This end housing closes the front of a robot servo motor, holds its front bearing and bolts the 10 kg motor to an arm, 12,000 times a year. From the mounting face and shaft axis, the arm offers a 110 H7 bore 10 mm deep, 60 mm of free width to 17 mm ahead, and M8 bolts at the corners on a 145 mm circle; the motor's frame starts 12 mm behind, 130 mm across four flats 80 mm wide, its corners cut back to 64 mm from the axis, with a 122 mm bore to seal, M6 threads at (-33.5, 58) and every 90° on, and a 6 mm dowel at (33.5, 58). A steel bearing sleeve, 56 mm outside, runs from 5 mm ahead to 9.75 mm behind, its clamp ring takes four M3 screws on a 64 mm circle, a 40 x 7 seal lies 7 to 14 mm ahead, and windings start 7.5 mm behind, in a ring from 76 to 114 mm across. It carries 930 N across, 430 N along and 26 N·m, and must jack off a stuck face.

The part joins several concentric seats to a square plate, so I die-cast it in A380 and turn only the seats and joint faces.

- A 110 h7 spigot, 6 mm high, centres it on the arm. A 4.5 mm spigot with an O-ring groove centres and seals the frame.
- The web between hub and rim is 4 mm thick and ends 5 mm behind the mounting face, which leaves 2.5 mm to the windings. Eight ribs in front stiffen it against the bearing load.
- The corners are cored 5.5 mm deep from the mounting face to avoid thick metal, with bosses left round the 9 mm bolt holes.
- M6 heads sink 6.5 mm, so they stay below the mounting face.
- The dowel enters a slot 6.6 mm long along the radius. It clocks the flange while the spigot alone centres it.
- Two opposite M4 threads take the jacking screws.

The model, in FreeCAD:

```python
"""Front flange."""

import math
import FreeCAD as App
import Part
from FreeCAD import Vector

SQUARE, CORNER_R = 130, 18
BORE = 122
SLIP = 0.04  # clearance of a pilot, off the shaft
STOCK = 0.6  # on the faces of a die casting that are machined
LEAD_IN = 0.5
QUARTERS = (0, 90, 180, 270)
TIE_X, TIE_Y = -33.5, 58  # a main screw; the other three follow round the axis
DOWEL_D = 6
DOWEL_PLACE = (-TIE_X, TIE_Y)
DOWEL_SLOT_L, DOWEL_SLOT_W = DOWEL_D + 0.6, DOWEL_D + 0.05  # in each end housing, along the radius, so that the spigot alone centres it
JOINT_L, JOINT_GROOVE, JOINT_GROOVE_W = 4.5, 1.6, 2  # spigots in the frame and their O-ring grooves
O_RING_ROOM = 1.15
PITCH = {2.5: 0.45, 3: 0.5, 4: 0.7, 5: 0.8, 6: 1}
CORE_D = {2.5: 2.05, 3: 2.5, 4: 3.3, 5: 4.2, 6: 5}
CLEAR_D = {2.5: 2.9, 3: 3.4, 4: 4.5, 6: 6.6}
FLANGE_T, MOUNT_CIRCLE, MOUNT_D, MOUNT_CHAMFER = 12, 145, 9, 0.8
MOUNT_FACE_D, MOUNT_FACE_DEEP, FLANGE_DRAFT = 14, 0.3, 1
SPIGOT_D, SPIGOT_H = 110, 6
TIE_SINK_D, TIE_SINK_DEEP = 10.5, 6.5
JACK_PLACE = (44.5, 60)
FLANGE_RIM, FLANGE_POCKET_FROM, FLANGE_POCKET_DEEP, MOUNT_BOSS_D = 3, 14, 5.5, 14.4  # the corners are cored out of the mounting face
WEB_FRONT, WEB_BACK, FLANGE_RIBS, FLANGE_RIB_T = 1, 5, 8, 3
NOSE_OUT, NOSE_D, FRONT_HUB_D = 8.3, 48, 66
NOSE_AT = -SPIGOT_H - NOSE_OUT
SEAL_AT = -7
SEAL_OD = 40
THROAT_D = 37
FRONT_BEARING = (25, 52, 15, 33.6)  # 6205: bore, outside, width, inner ring
FRONT_BEARING_AT, LINER_WALL = -5, 2
RETAINER_AT = FRONT_BEARING_AT + FRONT_BEARING[2]
NIP = 0.25  # the outer ring stands proud of hub and liner, so the retainer clamps the narrowest bearing too
FRONT_HUB_AT = RETAINER_AT - NIP
RETAINER_CIRCLE = 64
RETAINER_THREAD = 6
ORIGIN, Z_AXIS = Vector(0, 0, 0), Vector(0, 0, 1)


def polar(r, angle):
    return (r * math.cos(math.radians(angle)), r * math.sin(math.radians(angle)))


def swung(point, angle):
    c, s = polar(1, angle)
    return (point[0] * c - point[1] * s, point[0] * s + point[1] * c)


def ring_of(circle, angles):
    return [polar(circle / 2, a) for a in angles]


TIES = [swung((TIE_X, TIE_Y), a) for a in QUARTERS]
MOUNTS = ring_of(MOUNT_CIRCLE, [a + 45 for a in QUARTERS])
RETAINER_SCREWS = ring_of(RETAINER_CIRCLE, [a + 45 for a in QUARTERS])
JACKS = [swung(JACK_PLACE, a) for a in (0, 180)]


def outline(points):
    """A closed wire through the points; a third number rounds that corner."""
    corners = [Vector(p[0], p[1], 0) for p in points]
    runs = []
    for i, p in enumerate(points):
        corner = corners[i]
        if len(p) == 2:
            runs.append([corner])
            continue
        r = p[2]
        back = (corners[i - 1] - corner).normalize()
        ahead = (corners[(i + 1) % len(corners)] - corner).normalize()
        half = back.getAngle(ahead) / 2
        reach = r / math.tan(half)
        middle = corner + (back + ahead).normalize() * (r / math.sin(half) - r)
        runs.append([corner + back * reach, middle, corner + ahead * reach])
    edges = []
    for i, run in enumerate(runs):
        edges.append(Part.LineSegment(runs[i - 1][-1], run[0]).toShape())
        if len(run) == 3:
            edges.append(Part.Arc(*run).toShape())
    return Part.Wire(edges)


def revolved(points):
    """A round piece from its half section, from (radius, z)."""
    section = outline(points).rotated(ORIGIN, Vector(1, 0, 0), 90)
    return Part.Face(section).revolve(ORIGIN, Z_AXIS, 360)


def draft(height, taper):
    return abs(height) * math.tan(math.radians(taper))


def drafted_block(low, high, z, height, taper, radii=(0, 0, 0, 0)):
    """A block on the rectangle from low to high at z, narrowing along its height."""
    wires = []
    for step in (0, height):
        k = draft(step, taper)
        x0, y0, x1, y1 = low[0] + k, low[1] + k, high[0] - k, high[1] - k
        corners = [(x0, y0), (x1, y0), (x1, y1), (x0, y1)]
        points = [(*c, r - k) if r else c for c, r in zip(corners, radii)]
        wires.append(outline(points).translated(Vector(0, 0, z + step)))
    return Part.makeLoft(wires, True, True)


def drafted_pins(places, r, z, height, taper):
    """Round pins up from z, narrowing along their height."""
    return [Part.makeCone(r, r - draft(height, taper), height, Vector(x, y, z)) for x, y in places]


def cylinders(places, r, z, height):
    return [Part.makeCylinder(r, height, Vector(x, y, z)) for x, y in places]


def hole_section(d, depth, core):
    """A blind tapped hole down from z = 0; the drill goes 1.5 pitches further."""
    deep = depth + drill_over(d)
    return [(0, 0), (d / 2, 0), (d / 2, -depth), (core / 2, -depth), (core / 2, -deep), (0, -deep - 0.3 * core)]


def drill_over(d):
    return round(1.5 * PITCH[d] + 0.1, 1)


def blind(d, depth):
    return revolved(hole_section(d, depth, CORE_D[d]))


def joint_spigot(bore, face, way):
    """The spigot that enters the frame, from its root on the joint face to its end."""
    r, g = (bore - SLIP) / 2, bore / 2 - O_RING_ROOM
    steps = [(r, 0), (r, JOINT_GROOVE), (g, JOINT_GROOVE), (g, JOINT_GROOVE + JOINT_GROOVE_W), (r, JOINT_GROOVE + JOINT_GROOVE_W), (r, JOINT_L - 0.4), (r - 0.4, JOINT_L)]
    return [(x, face + way * z) for x, z in steps]


def bore_mouth(d, z, way):
    """The lead-in of a bore that runs from z in that way."""
    return [(d / 2 + LEAD_IN, z), (d / 2, z + way * LEAD_IN)]


def dowel_slot():
    a, r = (DOWEL_SLOT_L - DOWEL_SLOT_W) / 2, DOWEL_SLOT_W / 2
    slot = Part.Face(Part.Wire([
        Part.Arc(Vector(a, -r, 0), Vector(a + r, 0, 0), Vector(a, r, 0)).toShape(),
        Part.LineSegment(Vector(a, r, 0), Vector(-a, r, 0)).toShape(),
        Part.Arc(Vector(-a, r, 0), Vector(-a - r, 0, 0), Vector(-a, -r, 0)).toShape(),
        Part.LineSegment(Vector(-a, -r, 0), Vector(a, -r, 0)).toShape(),
    ]))
    angle = math.degrees(math.atan2(DOWEL_PLACE[1], DOWEL_PLACE[0]))
    return slot.rotated(ORIGIN, Z_AXIS, angle).translated(Vector(*DOWEL_PLACE, 0))


SWING = 100  # a radius outside all corners
FRONT_SEAT_D = FRONT_BEARING[1] + 2 * LINER_WALL
FLANGE_END = FLANGE_T + JOINT_L
FLANGE_REAR_CUT = [(SWING, FLANGE_T), *joint_spigot(BORE, FLANGE_T, 1), (50, FLANGE_END)]
FLANGE_BORE_CUT = [(38, FRONT_HUB_AT), *bore_mouth(FRONT_SEAT_D, FRONT_HUB_AT, -1), (FRONT_SEAT_D / 2, FRONT_BEARING_AT), (THROAT_D / 2, FRONT_BEARING_AT), (THROAT_D / 2, SEAL_AT - 1)]
FLANGE_FRONT_CUT = [(SWING, 0), ((SPIGOT_D - 0.02) / 2, 0), ((SPIGOT_D - 0.02) / 2, -SPIGOT_H + LEAD_IN), ((SPIGOT_D - 0.02) / 2 - LEAD_IN, -SPIGOT_H), (49, -SPIGOT_H)]
FLANGE_SEAL_CUT = [(NOSE_D / 2 + 1, NOSE_AT), (SEAL_OD / 2 + 0.3, NOSE_AT), (SEAL_OD / 2, NOSE_AT + 1), (SEAL_OD / 2, SEAL_AT), (THROAT_D / 2 - 1, SEAL_AT)]


def flange_pocket():
    near, far, deep = FLANGE_POCKET_FROM, SQUARE / 2 - FLANGE_RIM, FLANGE_POCKET_DEEP + STOCK
    pocket = drafted_block((near, near), (far, far), -STOCK, deep, 3, (0, 1, CORNER_R - FLANGE_RIM, 1))
    for place, d in (((0, 0), BORE - 2), (MOUNTS[0], MOUNT_BOSS_D)):
        pocket = pocket.cut(Part.makeCone(d / 2, d / 2 + 0.3, deep, Vector(*place, -STOCK)))
    # a rib ties the boss to the corner
    rib = drafted_block((0, -4), (CORNER_R, 4), deep - STOCK, -deep, 3)
    return pocket.cut(rib.rotated(ORIGIN, Z_AXIS, 45).translated(Vector(*MOUNTS[0], 0)))


def flange_casting():
    k, hub, seat = STOCK, FRONT_HUB_D / 2, FRONT_SEAT_D / 2
    section = [
        (SEAL_OD / 2 - k, NOSE_AT - k), (SEAL_OD / 2 - k - 0.3, SEAL_AT - k), (THROAT_D / 2 - k, SEAL_AT - k), (THROAT_D / 2 - k - 0.1, SEAL_AT + 1), (THROAT_D / 2 - k, FRONT_BEARING_AT + k),
        (seat - k - 0.3, FRONT_BEARING_AT + k, 1), (seat - k + 0.2, FRONT_HUB_AT + k), (hub - 0.3, FRONT_HUB_AT + k), (hub, WEB_BACK, 1.5), (57.6, WEB_BACK, 1.5), (58.2, FLANGE_END + k),
        (BORE / 2 + k - 0.1, FLANGE_END + k), (BORE / 2 + k + 0.1, FLANGE_T + k), (BORE / 2 + k + 0.1, -k), (SPIGOT_D / 2 + k + 0.1, -k), (SPIGOT_D / 2 + k - 0.1, -SPIGOT_H - k), (51, -SPIGOT_H - k),
        (50.6, WEB_FRONT, 1.5), (hub, WEB_FRONT, 1.5), (hub - 0.4, -8.5, 1.5), (NOSE_D / 2 + 0.3, -8.5, 1.5), (NOSE_D / 2, NOSE_AT - k)]
    half = SQUARE / 2
    casting = drafted_block((-half, -half), (half, half), FLANGE_T + k, -(FLANGE_T + 2 * k), FLANGE_DRAFT, (CORNER_R,) * 4)
    casting = casting.cut(Part.makeCylinder(BORE / 2 - 1, 4 * FLANGE_T, Vector(0, 0, -2 * FLANGE_T)))
    casting = casting.fuse(revolved(section))
    # ribs inside the spigot
    rib_w = FLANGE_RIB_T + 0.4
    rib = drafted_block((42 - 11, -rib_w / 2), (42 + 11, rib_w / 2), WEB_FRONT + 0.5, -(WEB_FRONT + SPIGOT_H - 0.5), 2)
    ribs = [rib.rotated(ORIGIN, Z_AXIS, i * 360 / FLANGE_RIBS) for i in range(FLANGE_RIBS)]
    # bosses of the retainer's screws
    bosses = drafted_pins(RETAINER_SCREWS, 3.9, WEB_BACK - 0.5, FRONT_HUB_AT + k - WEB_BACK + 0.5, 2)
    casting = casting.fuse(ribs + bosses).removeSplitter()
    # cored holes
    casting = casting.cut(drafted_pins(MOUNTS, MOUNT_D / 2 - 0.4, -k, FLANGE_T + 2 * k, 1.5))
    casting = casting.cut(drafted_pins(TIES, TIE_SINK_D / 2 - 0.4, -k, TIE_SINK_DEEP, 3))
    pocket = flange_pocket()
    for angle in QUARTERS:
        casting = casting.cut(pocket.rotated(ORIGIN, Z_AXIS, angle))
    return casting


flange = flange_casting()
for cut in ([*FLANGE_REAR_CUT, (50, 30), (SWING, 30)], [*FLANGE_BORE_CUT, (0, SEAL_AT - 1), (0, 30), (38, 30)],
            [*FLANGE_FRONT_CUT, (49, -30), (SWING, -30)], [*FLANGE_SEAL_CUT, (THROAT_D / 2 - 1, -30), (NOSE_D / 2 + 1, -30)]):
    flange = flange.cut(revolved(cut))

mount_face = FLANGE_T - MOUNT_FACE_DEEP
flange = flange.cut(cylinders(MOUNTS, MOUNT_FACE_D / 2, mount_face, MOUNT_FACE_DEEP))
flange = flange.cut(cylinders(MOUNTS, MOUNT_D / 2, -1, FLANGE_T + 2))
flange = flange.cut([Part.makeCone(MOUNT_D / 2, MOUNT_D / 2 + MOUNT_CHAMFER, MOUNT_CHAMFER, Vector(x, y, mount_face - MOUNT_CHAMFER)) for x, y in MOUNTS])
flange = flange.cut(cylinders(TIES, TIE_SINK_D / 2, 0, TIE_SINK_DEEP))
flange = flange.cut(cylinders(TIES, CLEAR_D[6] / 2, -1, FLANGE_T + 2))
retainer_hole = blind(3, RETAINER_THREAD)
flange = flange.cut([retainer_hole.translated(Vector(x, y, FRONT_HUB_AT)) for x, y in RETAINER_SCREWS])
flange = flange.cut(cylinders(JACKS, 2, -1, FLANGE_T + 2))
flange = flange.cut(dowel_slot().extrude(Vector(0, 0, FLANGE_T)))

result = flange.removeSplitter()
Part.show(result)
```
